- Caps the front end of a toothed arc on one side of the web plate that carries it.
- Datum: the arc's centre, with its end face lying level and facing up at height 0.
- End face: from radius 590 to the tooth root at 619, and 80 wide.
- Web: 30 thick, in the middle of that width, so 25 mm of end face lie beside it. There the web stands up to height 15.
- A pinion's teeth come in to radius 622 as the arc runs past, and must never touch this part.
- No drive force passes through it; it only has to stay in place, in dust and grease.
- A permanent joint to the web is allowed. 25 are needed a year.

With no force to carry, the part can be a plain piece of flat bar, sawn and welded to the web's side. S235 is enough.

The pinion sets the outer limit. The block reaches out to radius 615, which covers 25 of the end face's 29 mm and stays 7 mm inside the pinion's tips. It runs 31 mm inward past the arc's inner edge, 56 in all.

It is 40 mm deep from the web: the 25 of the end face and 15 beyond. At 15 thick its top is level with the web's, so the two form one flat end.

The model, in CadQuery:

```python
"""Rim end block. Its origin is the middle of its underside, which lies at height 0, at radius 587 and 20 mm from the web's side; x runs along the radius, and z up."""

import cadquery as cq

END_BLOCK = (56, 40, 15)

result = cq.Workplane("XY").box(*END_BLOCK, centered=(True, True, False))
```
